Seen from behind, a wheelchair's backrest is a bare steel frame with a latch, and it needs a cover. Origin is the back's pivot line, x forward and z up. The frame's flat web has its rear face at x = -80 and takes four 4.2 mm tapping screws from the front, at y = ±60 and z = -12 and 95. A release paddle, 80 mm wide, hangs at x = -40 down to z = -43, and fingers must reach it from below. Pulled, it pushes the latch's two 6 mm guide pins, at y = ±115 and z = 0, out behind the web as far as x = -95. The armrests' inner faces stand 477 mm apart, and their pivots at z = 102, with the plates and the tube that carry them, must stay free from x = -36 forward. The cover carries no load but hands and knocks, and lives in sun and rain. Yearly need: 2,000.

ASA keeps its colour and toughness in sunlight, and a large curved skin in this number is injection moulded. The wall is 3 mm.

The shell is about 471 mm wide, some 3 mm clear of each armrest. Its wings wrap forward to hide the frame's sides and are cut back round the armrest pivots. A sunk middle panel between two crests stiffens the broad rear face. Everything opens forward, so the cavity draws off to the rear.

Four bosses reach from the skin to the web at x = -80. Their screws come from the front, so none shows behind. The lower edge rises to z = -53 in the middle: fingers pass under it to the paddle, which stays hidden 10 mm above.

Bands of small dimples, 1.4 mm deep, run up each side. They leave 1.6 mm of wall beneath them, and 1.4 mm near the top, where the skin leans forward and is 2.8 mm thick.

The model, in CadQuery:

```python
"""Back shell."""

import math
import cadquery as cq

DRAFT = 1
BACK_WEB_X = -80
SHELL_SCREWS = ((-60, -12), (60, -12), (-60, 95), (60, 95))
SHELL_ROWS = ((-100, -96, 122, 237), (-35, -106, 108, 237), (30, -108, 103, 237), (95, -103, 103, 237),
              (160, -92, 108, 235), (225, -74, 116, 226), (292, -48, 134, 196))     # z, crest's x, crest's y, half width
SHELL_SIDE = [(-130, -97), (-49, -92, 60), (34, -75, 12), (34, 36, 12), (-17, 49, 28), (-37, 88, 40), (-38, 147, 80), (-32, 250, 45), (-48, 287), (-130, 291)]
SHELL_WALL, DIMPLE_PITCH, DIMPLE_R, DIMPLE_DEPTH = 3, (13, 8), 3.4, 1.4
DIMPLE_BAND = ((-72, 138, 178), (-45, 120, 184), (30, 114, 188), (120, 115, 188), (180, 121, 184), (225, 130, 174), (250, 148, 156))
SIDES = (-1, 1)
SIDE, END = "XZ", "YZ"       # sketch planes: heights run to the right, and forward
SLOPE = math.tan(math.radians(DRAFT))


def sketch(points, plane="XY", height=0):
    """A closed wire through corners (x, y) or (x, y, radius)."""
    spots, bends = [cq.Vector(p[0], p[1]) for p in points], []
    for k, here in enumerate(spots):
        r = points[k][2] if len(points[k]) > 2 else 0
        a, b = (spots[k - 1] - here).normalized(), (spots[(k + 1) % len(spots)] - here).normalized()
        half = math.acos(max(-1, min(1, a.dot(b)))) / 2
        bends.append((here + a * (r / math.tan(half)), here + (a + b).normalized() * (r / math.sin(half) - r), here + b * (r / math.tan(half))) if r else (here, None, here))
    last = bends[0][0]
    outline = cq.Workplane(plane).workplane(offset=height).moveTo(last.x, last.y)
    for start, middle, end in bends:
        if (start - last).Length > 1e-6:
            outline = outline.lineTo(start.x, start.y)
        if middle is not None:
            outline = outline.threePointArc((middle.x, middle.y), (end.x, end.y))
        last = end
    return outline.close()


def inset(points, d):
    """The same corners, d further in."""
    spots, out = [cq.Vector(p[0], p[1]) for p in points], []
    hand = math.copysign(1, sum(a.cross(b).z for a, b in zip(spots, spots[1:] + spots[:1])))
    for k, here in enumerate(spots):
        a, b = (here - spots[k - 1]).normalized(), (spots[(k + 1) % len(spots)] - here).normalized()
        new = here + cq.Vector(0, 0, hand).cross(a + b) * (d / (1 + a.dot(b)))
        r = points[k][2] if len(points[k]) > 2 else 0
        out.append((new.x, new.y, max(r - d * math.copysign(1, hand * a.cross(b).z), 0.5) if r else 0))
    return out


def tapered(points, root, tip, plane="XY", start=0, slope=SLOPE):
    """A solid whose outline narrows by the draft from root to tip."""
    levels = ((root, start), (tip, start + abs(tip - root) * slope))
    return cq.Solid.makeLoft([sketch(inset(points, d), plane, h).val() for h, d in levels], True)


def both(half):
    """An outline that is symmetric in y, from the corners of one half."""
    return [*half, *((p[0], -p[1], *p[2:]) for p in reversed(half))]


def boss(y, z, r, root, tip, slope=SLOPE):
    """A round boss or core pin along x, r at its tip and thicker by the draft at its root."""
    length = abs(tip - root)
    return cq.Solid.makeCone(r + length * slope, r, length, cq.Vector(root, y, z), cq.Vector(math.copysign(1, tip - root), 0, 0))


def pilot(y, z, d, mouth, floor):
    """A cored hole for a tapping screw, d at its mouth."""
    return boss(y, z, d / 2 - abs(floor - mouth) * 0.009, mouth, floor, 0.009)


def across(points, half):
    """A side outline carried across the chair."""
    return sketch(points, SIDE, -half).extrude(2 * half)


def between(rows, z, column):
    """A column of a table at z, in a straight line between its rows."""
    for a, b in zip(rows, rows[1:]):
        if z <= b[0]:
            break
    return a[column] + (b[column] - a[column]) * (z - a[0]) / (b[0] - a[0])


def shell_body(t):
    """The shell's plan, lofted through each row: a sunk middle panel, a crest on each side, and wings that wrap forward."""
    sections = []
    for z, x, crest, w in SHELL_ROWS:
        plan = both([(x + 8, crest - 17, 16), (x - 1, crest, 8), (x + 13, w - 9, 38), (60, w)])
        sections.append(sketch(inset(plan, t) if t else plan, height=z).val())
    return cq.Solid.makeLoft(sections)


def make_back_shell():
    outline = [(-260, -99), (-195, -93, 40), (-45, -53, 60), (45, -53, 60), (195, -93, 40), (260, -99), (260, 290), (128, 290), (100, 256, 3), (-100, 256, 3), (-128, 290), (-260, 290)]
    outside = shell_body(0)
    shell = (
        cq.Workplane(obj=outside)
        .cut(shell_body(SHELL_WALL))
        .intersect(across(SHELL_SIDE, 260))
        .intersect(tapered(outline, -115, 45, END, -1))
    )

    def skin_at(y, z):
        """The rearmost point of the outside at y and z."""
        line = cq.Edge.makeLine(cq.Vector(-200, y, z), cq.Vector(0, y, z))
        return min((v.Center() for v in line.intersect(outside).Vertices()), key=lambda p: p.x)

    for y, z in SHELL_SCREWS:
        skin = skin_at(y, z).x
        shell = shell.union(cq.Workplane(obj=boss(y, z, 3.8, skin + 1.8, BACK_WEB_X)))
        shell = shell.cut(pilot(y, z, 3.5, BACK_WEB_X + 1, skin + SHELL_WALL + 0.5))

    ball = cq.Solid.makeSphere(DIMPLE_R, cq.Vector(0, 0, 0), cq.Vector(0, 0, 1), -90, 90, 360)
    dimples = []
    for row, z in enumerate(range(DIMPLE_BAND[0][0], DIMPLE_BAND[-1][0], DIMPLE_PITCH[1])):
        for column in range(8, 16):
            y = (column + row % 2 / 2) * DIMPLE_PITCH[0]
            if between(DIMPLE_BAND, z, 1) <= y <= between(DIMPLE_BAND, z, 2):
                point = skin_at(y, z)
                face = outside.facesIntersectedByLine((-200, y, z), (1, 0, 0))[0]
                normal = face.normalAt(point).normalized()
                centre = point + normal * math.copysign(DIMPLE_R - DIMPLE_DEPTH, -normal.x)
                dimples += [ball.moved(cq.Location(cq.Vector(centre.x, s * centre.y, centre.z), cq.Vector(0, 0, 1), 180)) for s in SIDES]
    return shell.cut(cq.Compound.makeCompound(dimples))


result = make_back_shell()
```
